The wire feeder on a welding robot's elbow is live at welding voltage and weighs 4 kg, and this piece must carry it on an earthed steel bracket without any path for current, at about 200 N in fast moves. Seen from the common centre of both bolt patterns, the feeder's foot covers x = −62 to 72 and y = ±42 mm and has M6 threads at (±28, ±30), while the bracket has holes for M5 screws at (±50, ±28), whose ends reach 10 mm above its surface. The feeder's motor hangs out to one side, which puts the feeder's centre of mass near (18, 32), 50 mm above the foot's underside. Grinding dust settles here, and 1,000 are needed a year.

Two sets of screws enter the plate from below, one live and one earthed, and neither may reach the other side. That sets the thickness: 15 mm of phenolic laminate, milled from sheet. The laminate takes threads and does not creep under a screw as a soft plastic would.

The feeder's M6 screws sit in 13 mm counterbores, 12 mm deep. With a 1.6 mm washer and a 6 mm head, the live metal ends 4.4 mm above the bracket. The feeder's mass lies off the screws' centre, so 200 N straight off the plate puts 200 × (1/4 + 18/112 + 32/120) = 135 N on the nearest screw, and an oblique pull, which also tilts the feeder, up to 180 N. Over a 12 mm washer's edge, the 3 mm left under each head then sees 180 / (π × 12 × 3) = 1.6 MPa, which the laminate bears easily.

The bracket's M5 screws run in threads cut in the laminate itself and stop 5 mm below the feeder's foot.

The plate is 142 × 90 mm and stands 3 to 4 mm proud of the foot all round, so that dust on the edge has a longer way to bridge. The gaps under the screws still need cleaning at each service.

The model, in build123d:

```python
"""Feeder insulator. The common centre of the bolt patterns is at x = -80, y = 0; z = 0 is the face on the bracket, and z points to the feeder."""

import math
from dataclasses import dataclass
from build123d import *

LEAD = 0.5  # lead-in chamfer of bores and spigots
PITCH = {3: 0.5, 4: 0.7, 5: 0.8, 6: 1, 8: 1.25, 10: 1.5, 12: 1.75, 14: 2}
CLEAR = {3: 3.4, 4: 4.5, 5: 5.5, 6: 6.6, 8: 9, 10: 11, 12: 13, 14: 15.5}
WAYS = {"+X": (1, 0, 0), "-X": (-1, 0, 0), "+Y": (0, 1, 0), "-Y": (0, -1, 0), "+Z": (0, 0, 1), "-Z": (0, 0, -1)}


def along(way, origin=(0, 0, 0)):
    """The place of a round piece whose own z points that way."""
    return Plane(origin, x_dir=(0, 1, 0) if way[1] == "X" else (1, 0, 0), z_dir=WAYS[way]).location


def spot(place, point=(0, 0, 0)):
    return tuple(round(v, 4) + 0.0 for v in (place * Pos(*point)).position)


def at_level(axis, level, points):
    """Points of a sketch across that axis, or points in space, brought to one level."""
    k = "XYZ".index(axis)
    return [(*p[:k], level, *p[k + len(p) - 2:]) for p in points]


def grid(us, vs):
    return [(u, v) for u in us for v in vs]


def rectangle(u0, u1, v0, v1, r=0):
    return [(u0, v0, r), (u1, v0, r), (u1, v1, r), (u0, v1, r)]


def wrap(circles):
    """The outline that runs anticlockwise round circles (u, v, r); a negative r is a hollow corner."""
    normals = [math.atan2(b[1] - a[1], b[0] - a[0]) - math.acos((a[2] - b[2]) / math.dist(a[:2], b[:2])) for a, b in zip(circles, [*circles[1:], circles[0]])]
    rim = lambda c, angle: (c[0] + c[2] * math.cos(angle), c[1] + c[2] * math.sin(angle))
    edges = []
    for k, c in enumerate(circles):
        arrive, leave = normals[k - 1], normals[k]
        if c[2]:
            turn = (leave - arrive) % math.tau if c[2] > 0 else -((arrive - leave) % math.tau)
            edges.append(Edge.make_three_point_arc(rim(c, arrive), rim(c, arrive + turn / 2), rim(c, leave)))
        edges.append(Edge.make_line(rim(c, leave), rim(circles[(k + 1) % len(circles)], leave)))
    return Face(Wire(edges))


def rounded(corners):
    """The outline through corners (u, v, radius), anticlockwise."""
    circles = []
    for k, (u, v, r) in enumerate(corners):
        back, on = ((Vector(*c[:2]) - Vector(u, v)).normalized() for c in (corners[k - 1], corners[(k + 1) % len(corners)]))
        centre = Vector(u, v) + (back + on) * (r / abs(on.cross(back).Z) if r else 0)
        circles.append((centre.X, centre.Y, math.copysign(r, on.cross(back).Z)))
    return wrap(circles)


def turned(outside, inside=()):
    """A round body about z from its profiles (diameter, z), both rising."""
    inside = inside or [(0, outside[0][1]), (0, outside[-1][1])]
    with BuildPart() as part:
        with BuildSketch(Plane.XZ):
            Polygon(*[(d / 2, z) for d, z in [*outside, *inside[::-1]]], align=None)
        revolve(axis=Axis.Z)
    return part.part


@dataclass
class Holes:
    """Drilled from points on the face. kind: "drill", "tap" or "ream". A blind thread is drilled three pitches deeper."""
    name: str
    way: str
    points: list
    d: float
    depth: float
    kind: str = "drill"
    blind: bool = False
    fine: float = 0

    @property
    def pitch(self):
        return self.fine or PITCH[self.d]

    @property
    def core(self):
        return round(self.d - (self.pitch - 0.01 if self.kind != "ream" else 0.2 if self.d <= 13 else 0.5), 1)

    @property
    def drilled(self):
        return self.depth + (0 if not self.blind else 1 if self.kind == "ream" else 3 * self.pitch)

    def cutters(self):
        profile = [(self.d, -self.depth - (0 if self.blind else 0.5)), (self.d, 0.5)]
        if self.blind:
            profile = [(self.core, -self.drilled), (self.core, -self.depth), *profile]
        return [along(self.way, p) * turned(profile) for p in self.points]

    def threads(self):
        return [{"male": False, "d": self.d, "pitch": self.pitch, "from": p, "to": spot(along(self.way, p), (0, 0, -self.depth))} for p in self.points]


def tapped(name, way, points, d, depth, blind=True, fine=0):
    return Holes(name, way, points, d, depth, "tap", blind, fine)


@dataclass
class Seat:
    """A round face or bore, by the middle of its floor. cored: the width that is open before. fit: bored to H7, with a lead-in."""
    name: str
    way: str
    points: list
    d: float
    height: float
    cored: float = 0
    fit: bool = False

    def cutters(self):
        mouth = [(self.d, self.height - LEAD), (self.d + 2 * LEAD, self.height)] if self.fit else [(self.d, self.height)]
        return [along(self.way, p) * turned([(self.d, 0), *mouth]) for p in self.points]


def machine(features):
    if features:
        add([cutter for feature in features for cutter in feature.cutters()], mode=Mode.SUBTRACT)


FEEDER_HALF = 45
INSULATOR = 15
INSULATOR_SCREWS, FEEDER_SCREWS = grid((-130, -30), (-28, 28)), grid((-108, -52), (-30, 30))
FEEDER_SEAT = 12
INSULATOR_SIZE = (-146, -4, -FEEDER_HALF, FEEDER_HALF, 4)
INSULATOR_CUTS = [tapped("bracket screws", "-Z", at_level("Z", 0, INSULATOR_SCREWS), 5, INSULATOR, False),
                  Seat("counterbores", "-Z", at_level("Z", FEEDER_SEAT, FEEDER_SCREWS), 13, FEEDER_SEAT),
                  Holes("feeder screws", "-Z", at_level("Z", FEEDER_SEAT, FEEDER_SCREWS), CLEAR[6], INSULATOR - FEEDER_SEAT)]

with BuildPart() as part:
    extrude(rounded(rectangle(*INSULATOR_SIZE)), amount=INSULATOR)
    machine(INSULATOR_CUTS)

result = part.part
```
